Behind the coils of a servo motor, this ring holds the bars that join twelve coil ends to three phases and a star point. Heights run rearwards from its seat on the coil insulators; angles from the top, clockwise seen from behind.
- Twelve insulators, at 15 degrees and every 30 on, each have a 6 mm wide gap at radius 71.5 for location. A 1.2 mm wire rises at radius 57.3 at each.
- Bars 1 thick and 4 high, with forks to 8, at radii 61, 64.5, 68 and 71.5. They span 10 to 320, -20 to 170, -140 to 50 and -80 to 110 degrees and must not creep round.
- Three leads 3.2 across leave inwards at -5, 5 and 25 degrees, centred at height 7.5, and loop behind the ring. They must never reach the rotor.
- Bars, joints and the leads' ends are cast in resin.
- Room: radius 38 to 75. Class F, 400 V. 10,000 a year.

The ring has to locate, insulate and hold liquid resin, so it is moulded as a trough in PPS-GF40, which stands class F.

Its floor is 1.5 mm thick. Low walls, 1.8 mm at the root, part the bars, whose faces lie 2.5 mm apart. Small blocks at each bar's ends stop it creeping round. The rim walls are 11 mm high: the forks end at 1.5 + 8 = 9.5 mm, so resin covers them by 1.5 mm.

Twelve holes in the floor widen towards the coils like funnels, so all the wires find their way at once. Three notches in the inner wall hold the leads while the resin sets. They are open to the rim, so that the leads can be laid in from behind, and fit only the leads' lower halves. Left open beside and above the upper halves, from 7.5 mm to the rim at 11 mm, they would let resin run out and leave the forks' last 9.5 - 7.5 = 2 mm bare and live. So each notch is stopped with class F epoxy paste, round its lead and over it up to the full 11 mm, and the paste sets before the resin is poured. This costs three dabs a ring and the wait.

Inside the trough the floor runs on to radius 39. This apron lies between the leads' loops and the rotor. Twelve lugs, 5.8 mm wide and 2.5 mm long, drop into the insulators' gaps and fix the ring's angle. All walls taper to leave the mould.

The part in CadQuery (millimetres):

```python
"""Connection ring. A trough with a groove and two stops for each bus bar; lugs drop between the insulators' cheeks.

The seat is at z = 0 and the top at +y; the brief's heights run towards -z."""

import cadquery as cq

TEETH = 12
YOKE_Y = 70.5
CHEEK_T = 2
CHEEK_GAP = 6
WIRE_D = 1.2  # 1.1 of copper under grade 2 enamel
COIL_Y = 55.5
COIL_END_Y = COIL_Y + 1.5 * WIRE_D
CARRIER_FLOOR, CARRIER_WALL, CARRIER_LUG = 1.5, 1.8, 1.6
APRON_R, TROUGH_R, TROUGH_H = 39, 55, 11  # the apron shuts the leads' channel off from the rotor; the trough is filled with resin
BAR_W = 4
BAR_R, BAR_PITCH = 61, 3.5
JOINT_H = 7.5
BAR_TAIL = 5  # degrees past the last tab
BARS = {
    "Star": (BAR_R, (15, 75, 135, 195, 255, 315), None),
    "U": (BAR_R + BAR_PITCH, (-15, 165), -5),
    "V": (BAR_R + 2 * BAR_PITCH, (-135, 45), 5),
    "W": (BAR_R + 3 * BAR_PITCH, (-75, 105), 25),
}
LEAD_D = 3.2


def trough_walls():
    """From the inner rim outwards, each wall as four corners (radius, z); the low ones part the bars."""
    radii = [TROUGH_R] + [BAR_R + BAR_PITCH * (k - 0.5) for k in range(len(BARS) + 1)]
    walls = []
    for r in radii:
        high = TROUGH_H if r in (radii[0], radii[-1]) else CARRIER_FLOOR + BAR_W
        root, tip = CARRIER_WALL / 2, CARRIER_WALL / 2 - 0.15
        walls.append([(r - root, -CARRIER_FLOOR), (r - tip, -high), (r + tip, -high), (r + root, -CARRIER_FLOOR)])
    return walls


def bar_ends(name):
    tabs = BARS[name][1]
    return tabs[0] - BAR_TAIL, tabs[-1] + BAR_TAIL


comb, lugs = [p for wall in trough_walls() for p in wall], [lug for _, _, lug in BARS.values() if lug is not None]
ring = (
    cq.Workplane("XZ")
    .polyline([(APRON_R, 0), (APRON_R + 0.1, -CARRIER_FLOOR), *comb, (comb[-1][0], 0)])
    .close()
    .revolve(360, (0, 0, 0), (0, 1, 0))
)

for name, (radius, _, _) in BARS.items():
    start, end = bar_ends(name)
    for angle in (start - 0.9, end + 0.9):
        stop = (
            cq.Workplane("XY", origin=(0, 0, -CARRIER_FLOOR))
            .polarArray(radius, 90 + angle, 360, 1)
            .rect(BAR_PITCH, CARRIER_WALL)
            .extrude(1 - BAR_W, taper=2)
        )
        ring = ring.union(stop)

lug = (
    cq.Workplane("XY")
    .sketch()
    .rect(CARRIER_LUG, CHEEK_GAP - 0.2)
    .vertices()
    .fillet(0.5)
    .finalize()
    .extrude(2.5, taper=3)
    .val()
)
ring = ring.union(
    cq.Workplane("XY")
    .polarArray(YOKE_Y + CHEEK_T / 2, 180 / TEETH, 360, TEETH)
    .eachpoint(lambda loc: lug.moved(loc))
)

# funnels for the coil ends
funnel = cq.Solid.makeCone(WIRE_D / 2 + 0.05, WIRE_D, CARRIER_FLOOR, pnt=cq.Vector(0, 0, -CARRIER_FLOOR))
ring = ring.cut(
    cq.Workplane("XY")
    .polarArray(COIL_END_Y, 180 / TEETH, 360, TEETH)
    .eachpoint(lambda loc: funnel.moved(loc))
)

# notches that hold the three leads; epoxy paste stops them up to the rim before the resin is poured
half, floor = LEAD_D / 2 + 0.05, LEAD_D / 2 + 0.05 - JOINT_H
notch = (
    cq.Workplane("XZ", origin=(0, TROUGH_R + CARRIER_WALL, 0))
    .polyline([(half, floor), (half + 0.2, -TROUGH_H), (-half - 0.2, -TROUGH_H), (-half, floor)])
    .close()
    .extrude(2 * CARRIER_WALL)
    .edges("|Y and >Z")
    .fillet(half - 0.1)
)
for angle in lugs:
    ring = ring.cut(notch.rotate((0, 0, 0), (0, 0, 1), angle))

result = ring
```
